This closes a drone's motor housing from below, clamps it to the arm and carries a spray head. Datum: where arm and rotor axes cross; x outward, z up.

- Upper shell: rim at z 0, from x −112 to 71; 142 wide at the motor, 80 at the arm. Pilot holes for 3.5 mm tapping screws at (−95, ±30), (−69, ±30), (48, ±28).
- Arm: 42 mm tube along x, ending at x −55. Full thrust presses it down near its end with 600 N.
- M5 bolt from below at x −85, on a 7 mm sleeve ending at z −24.
- Spray stalk: 18 mm tube on the rotor axis, top at z −29, wires inside; 0.25 kg hangs about 200 mm down. A 4 mm blind rivet at z −66, from the −x side, holds it.
- Valve inside: M3 screws at (48, ±9), 8.4 mm spigot down at (30, 0).
- Cooling fins reach z −33, at x ±6 to ±29, y ±25 to ±50, and need open air.
- Wet, fertiliser. 40,000 a year.

So many seats in one shell call for a moulding. Glass-filled nylon stands the fertiliser and is stiff enough for a 2.5 mm wall. The shell is 28 mm deep, with sides that slope 8°.

Ribs cut to the tube's radius take the 600 N close to the four screws beside the arm. The rim stops 0.4 mm below the upper shell, so those screws squeeze the tube. Their heads sit in deep wells on floors about 2.6 mm thick.

Four windows let the fins into the air, with 2 mm or more to spare lengthwise and across. The stalk's socket takes in 46 mm of tube, but cannot grip it alone: the draft opens the bore from 18.2 mm at the top to 19 mm at the mouth, which would leave one rivet to keep the spray head from rocking about 2 mm each way. So the tube is bedded in epoxy paste, about 0.8 ml, which fills this gap, up to 0.5 mm all round. A jig holds the tube straight, with a greased pin through the rivet's hole, until the epoxy has set. Only then is it riveted, as the rivet would pull a loose tube aside. Stalk and cover are from then on replaced together. Ribs up to 26 mm deep brace the socket and run between the windows, so none blocks the fins. A 12 mm hole leads the wires up from the stalk, and a 9 mm hole passes the valve's spigot.

The hole for the stalk's rivet lies across the mould's pull and is drilled afterwards.

The model, in CadQuery:

```python
"""Rear mount cover."""

import math
import cadquery as cq

TUBE_D = 42
MOUNT_PLAN = [(71, 71, 67), (-30, 71, 60), (-76, 40, 20), (-112, 40, 15)]
MOUNT_BOTTOM = -28
MOUNT_WALL = 2.5
MOUNT_DRAFT = 8
TRIM = 5  # height above the rim's plane from which the drafted body is cut down
WELL_FLOOR = 3
TUBE_END = -55
SADDLE_X = -59
CROSS_BOLT_X = -85
CROSS_BOLT_Z = -24
CLAMP_GAP = 0.4
TUBE_SLEEVE_D = 7
MOUNT_SCREWS = [(x, s * y) for x, y in ((-95, 30), (-69, 30), (48, 28)) for s in (1, -1)]
HUMP_X = (-113, -62.5)
FIN_PITCH = 7
FIN_COUNT = 4
DEEP_FIN_Y = (25, 50)
STALK_D = 18
STALK_Z = (-29, -160)
STALK_SOCKET = 24
STALK_GRIP = (46, 22)
GUSSETS = [(20, 60, 8), (90, 56, 26), (160, 60, 8)]  # bearing, reach and height of the ribs through the stalk's socket
FEED_X = 30
HOSE_BORE = 8
VALVE_SCREWS = [(48, 9), (48, -9)]
COVE, RIB_COVE = 1.2, 0.5


def outline(points, inset=0, z=0):
    """A wire at level z through counterclockwise corners (x, y, radius), moved in by inset."""
    spots = [cq.Vector(x, y, z) for x, y, _ in points]
    runs = []
    for k, here in enumerate(spots):
        come = (here - spots[k - 1]).normalized()
        go = (spots[(k + 1) % len(spots)] - here).normalized()
        turn = math.atan2(come.cross(go).z, come.dot(go))
        left = cq.Vector(0, 0, 1).cross(come + go).normalized()
        here = here + left * (inset / math.cos(turn / 2))
        radius = points[k][2] - inset * math.copysign(1, turn)
        lead = radius * math.tan(abs(turn) / 2)
        bulge = math.copysign(radius, turn) * (1 / math.cos(turn / 2) - 1)
        runs.append((here - come * lead, here + left * bulge, here + go * lead))
    edges = []
    for run, after in zip(runs, runs[1:] + runs[:1]):
        edges.append(cq.Edge.makeThreePointArc(*run))
        edges.append(cq.Edge.makeLine(run[-1], after[0]))
    return cq.Wire.assembleEdges(edges)


def pad(points, z0, z1, draft=0, inset=0):
    """A solid on an outline from z0 to z1; a positive draft narrows it on the way."""
    far = inset + abs(z1 - z0) * math.tan(math.radians(draft))
    return cq.Workplane(obj=cq.Solid.makeLoft([outline(points, inset, z0), outline(points, far, z1)], True))


def block(x0, x1, y0, y1, z0, z1, r, draft=0):
    return pad([(x0, y0, r), (x1, y0, r), (x1, y1, r), (x0, y1, r)], z0, z1, draft)


def posts(spots, d, z0, z1, draft=0):
    """Round bosses, d across at z0."""
    height = abs(z1 - z0)
    base, way = cq.Vector(0, 0, z0), cq.Vector(0, 0, math.copysign(1, z1 - z0))
    if draft:
        far = d / 2 - height * math.tan(math.radians(draft))
        one = cq.Solid.makeCone(d / 2, far, height, base, way)
    else:
        one = cq.Solid.makeCylinder(d / 2, height, base, way)
    return cq.Workplane(obj=cq.Compound.makeCompound([one.moved(cq.Location(cq.Vector(x, y, 0))) for x, y in spots]))


CENTRE = [(0, 0)]
CROSS_BOLT = [(CROSS_BOLT_X, 0)]


def mount_cover_body(wall):
    plan = MOUNT_PLAN + [(x, -y, r) for x, y, r in MOUNT_PLAN[::-1]]
    inset = wall - TRIM * math.tan(math.radians(MOUNT_DRAFT))
    above = cq.Workplane("XY", origin=(0, 0, -CLAMP_GAP)).box(300, 300, 4 * TRIM, centered=(True, True, False))
    return (
        pad(plan, TRIM, MOUNT_BOTTOM + wall, MOUNT_DRAFT, inset)
        .edges("<Z")
        .fillet(3.5 - wall)
        .cut(above)  # the screws squeeze the tube
    )


def saddle(depth, body):
    """The ribs that the tube's end lies in, trimmed to their shell."""
    foot = 0.8 - depth * math.tan(math.radians(0.7))
    rib = (
        cq.Workplane("XZ")
        .polyline([(SADDLE_X - 0.8, 0), (SADDLE_X + 0.8, 0), (SADDLE_X + foot, depth), (SADDLE_X - foot, depth)])
        .close()
        .extrude(70, both=True)
    )
    for x, y in MOUNT_SCREWS[:4:2]:
        rib = rib.union(block(x - 0.7, x + 0.7, 3 - y, y - 3, 0, depth, 0.5, -0.5))
    return rib.intersect(body)


def stalk_gusset(bearing, reach, height):
    slope = math.tan(math.radians(1))
    root, tip = 2.6 + 2 * slope, 2.6 - 2 * height * slope
    trim = (
        cq.Workplane("XZ")
        .polyline([(0, MOUNT_BOTTOM), (reach + 3, MOUNT_BOTTOM), (0, MOUNT_BOTTOM - 1.8 * height)])
        .close()
        .revolve(360, (0, 0, 0), (0, 1, 0))
    )
    return (
        cq.Workplane("XY", origin=(0, 0, MOUNT_BOTTOM + 1))
        .slot2D(2 * reach + root, root, bearing)
        .workplane(offset=-height - 1)
        .slot2D(2 * reach + tip, tip, bearing)
        .loft(ruled=True)
        .intersect(trim)
    )


floor = MOUNT_BOTTOM + MOUNT_WALL
shell = mount_cover_body(MOUNT_WALL / 2)

cover = mount_cover_body(0).cut(mount_cover_body(MOUNT_WALL))
cover = cover.union(saddle(MOUNT_BOTTOM + 1, shell))

# the corners in which the ribs meet the floor and the walls, in the order of their places
corners = cq.selectors.BoxSelector((SADDLE_X - 1.5, -70, floor - 1), (SADDLE_X + 1.5, 70, -1))
for x, y in MOUNT_SCREWS[:4:2]:
    corners = corners + cq.selectors.BoxSelector((x - 1.5, -y, floor - 0.1), (x + 1.5, y, floor + 0.1))
seams = sorted(
    cover.edges(corners).vals(), key=lambda edge: [round(size, 2) for size in edge.positionAt(0.5).toTuple()]
)
cover = cover.newObject(seams).fillet(RIB_COVE)

cover = cover.union(posts(MOUNT_SCREWS, 12, 0, MOUNT_BOTTOM + 1, -0.7).intersect(shell))
cover = cover.union(posts(CROSS_BOLT, 13, floor - 1, 2 - TUBE_D / 2, 1))
cover = cover.cut(
    cq.Workplane("YZ", origin=(HUMP_X[0] - 1, 0, 0)).circle(TUBE_D / 2).extrude(TUBE_END - HUMP_X[0] + 1)
)
cover = cover.cut(posts(CROSS_BOLT, 9, CROSS_BOLT_Z, MOUNT_BOTTOM, -1))
cover = cover.cut(posts(CROSS_BOLT, TUBE_SLEEVE_D + 0.2, CROSS_BOLT_Z, 0, -1))
cover = cover.cut(posts(MOUNT_SCREWS, 7.4, -WELL_FLOOR, MOUNT_BOTTOM - 1, -0.7))
cover = cover.cut(posts(MOUNT_SCREWS, 3.9, 0, -WELL_FLOOR))

# windows for the fins
windows = (
    block(
        FIN_PITCH / 2, FIN_PITCH * (FIN_COUNT + 0.5), DEEP_FIN_Y[0] - 2, DEEP_FIN_Y[1] + 3, floor, MOUNT_BOTTOM, 2, -2
    )
    .mirror("YZ", union=True)
    .mirror("XZ", union=True)
)
cover = cover.cut(windows)

# the stalk's socket and its ribs
cover = cover.union(posts(CENTRE, STALK_SOCKET, STALK_Z[0] - STALK_GRIP[0], floor - 1, -1))
for rib in GUSSETS:
    cover = cover.union(stalk_gusset(*rib))
cover = (
    cover.faces()
    .filter(lambda face: face.Center().z < MOUNT_BOTTOM - 0.01)
    .edges()
    .filter(lambda edge: edge.Center().z > MOUNT_BOTTOM - 0.01)
    .fillet(COVE)
)
cover = cover.cut(
    posts(CENTRE, STALK_D + 0.2, STALK_Z[0], STALK_Z[0] - STALK_GRIP[0], -0.5)
)  # epoxy fills the gap that the draft leaves round the stalk
cover = cover.cut(posts(CENTRE, 12, STALK_Z[0], floor, -1))
cover = cover.cut(posts([(FEED_X, 0)], HOSE_BORE + 1, floor, MOUNT_BOTTOM))
cover = cover.cut(posts(VALVE_SCREWS, 3.4, floor, MOUNT_BOTTOM))

# the rivet's hole through the socket's wall
cover = cover.cut(
    cq.Workplane("YZ", origin=(-STALK_SOCKET / 2 - 1.25, 0, STALK_Z[0] - STALK_GRIP[0] + 9))
    .circle(4.1 / 2)
    .extrude(7)
)

result = cover
```
